- Seals a cast cover to the side of a robot's turret against coolant mist and dust (IP54).
- Datum: swing axis and foot; (y, z) in mm, y to the back.
- The turret's face follows (−278, 390), (−212, 347), (38, 347), (38, 470), (−104, 598), (−232, 598), (−278, 551), all 1.75 mm further in, with corners of about 12 mm. Its opening begins 20 mm inside these lines.
- The cover touches along a 4 mm wall at the outer edge, wider round its screws.
- M5 screws: (−268, 470), (−262, 553), (−170, 588), (−45, 532), (28, 430), (20, 358), (−110, 357), (−225, 367).
- The joint closes to 0.8 mm.
- The cover comes off for service; oil and grease are about.
- 400 a year.

Eight screws up to about 137 mm apart must close a thin cast wall evenly, so the seal has to be soft. I take NBR of 40 Shore A, which stands oil, 1 mm thick. At 0.8 mm it is squeezed by 20%.

The outline lies 2 mm inside the given lines, just within the turret's edge, so no rubber shows. The cover bears on only 4 mm, but a strip that narrow would have no room for the screws and would twist while being laid. So the gasket fills the turret's land, 18 mm wide, and its window matches the opening. The 5.5 mm holes keep at least 4.7 mm of rubber outside them, and the screws hold the gasket in place during fitting.

One flat piece without joints is cut on a steel-rule die, holes and window in the same stroke.

CAD program (build123d, mm):

```python
"""Shoulder gasket, drawn lying flat: its x and y are the turret's y and z."""

from typing import NamedTuple
from build123d import *

UP = (0, 0, 1)
CLEARANCE = {3: 3.4, 4: 4.5, 5: 5.5, 6: 6.6, 8: 9, 10: 11, 16: 18}


def inset(points, by):
    """An anticlockwise outline with every side moved inward."""
    out = []
    for a, b, c in zip([points[-1], *points], points, [*points[1:], points[0]]):
        u, v = (Vector(b) - Vector(a)).normalized(), (Vector(c) - Vector(b)).normalized()
        shift = Vector(UP).cross(u + v) * (by / (1 + u.dot(v)))
        out.append((b[0] + shift.X, b[1] + shift.Y))
    return out


def outline(points, radius, z=0):
    """An anticlockwise outline with rounded corners (one radius, or one for each), as a face at height z."""
    face = Face(Wire.make_polygon([(x, y, z) for x, y in points]))
    if isinstance(radius, tuple):
        for point, r in zip(points, radius):
            face = face.fillet_2d(r, [face.vertices().sort_by_distance((*point, z))[0]]) if r else face
        return face
    return face.fillet_2d(radius, face.vertices()) if radius else face


def machine(features):
    """Cuts each named feature out of the part that is being built."""
    for feature in features.values():
        add(feature.solids(), mode=Mode.SUBTRACT)


SHOULDER_BOX = [(-278, 390), (-212, 347), (38, 347), (38, 470), (-104, 598), (-232, 598), (-278, 551)]
SHOULDER_RIM = 18
SHOULDER_SCREWS = [(-268, 470), (-262, 553), (-170, 588), (-45, 532), (28, 430), (20, 358), (-110, 357), (-225, 367)]


class Sheet(NamedTuple):
    """A piece cut from sheet: a rounded outline or a diameter, what is cut out of it, and the holes that are drilled afterwards."""
    shape: list | float
    radius: float
    thickness: float
    holes: tuple = ()  # (points, diameter)
    slots: tuple = ()  # (points, length along x, width, corner radius)
    drilled: dict = {}
    window: tuple = ()  # outline, radius


GASKET_T = 1


def gasket(shape, radius, screws, m, window=(), bore=0, centre=(0, 0)):
    return Sheet(shape, radius, GASKET_T, (([tuple(at)[:2] for at in screws], CLEARANCE[m]), *[([centre], bore)] * bool(bore)), window=window)


SHOULDER_GASKET = gasket(inset(SHOULDER_BOX, 2), 14, SHOULDER_SCREWS, 5, (inset(SHOULDER_BOX, SHOULDER_RIM + 2), 10))
sheet = SHOULDER_GASKET

with BuildPart() as piece:
    with BuildSketch():
        if isinstance(sheet.shape, list):
            add(outline(sheet.shape, sheet.radius))
        else:
            Circle(sheet.shape / 2)
        for points, d in sheet.holes:
            with Locations(points):
                Circle(d / 2, mode=Mode.SUBTRACT)
        for points, length, width, radius in sheet.slots:
            with Locations(points):
                if radius < width / 2:
                    RectangleRounded(length, width, radius, mode=Mode.SUBTRACT)
                else:
                    SlotOverall(length, width, mode=Mode.SUBTRACT)
        if sheet.window:
            add(outline(*sheet.window), mode=Mode.SUBTRACT)
    extrude(amount=sheet.thickness)
    machine(sheet.drilled)

result = piece.part
```
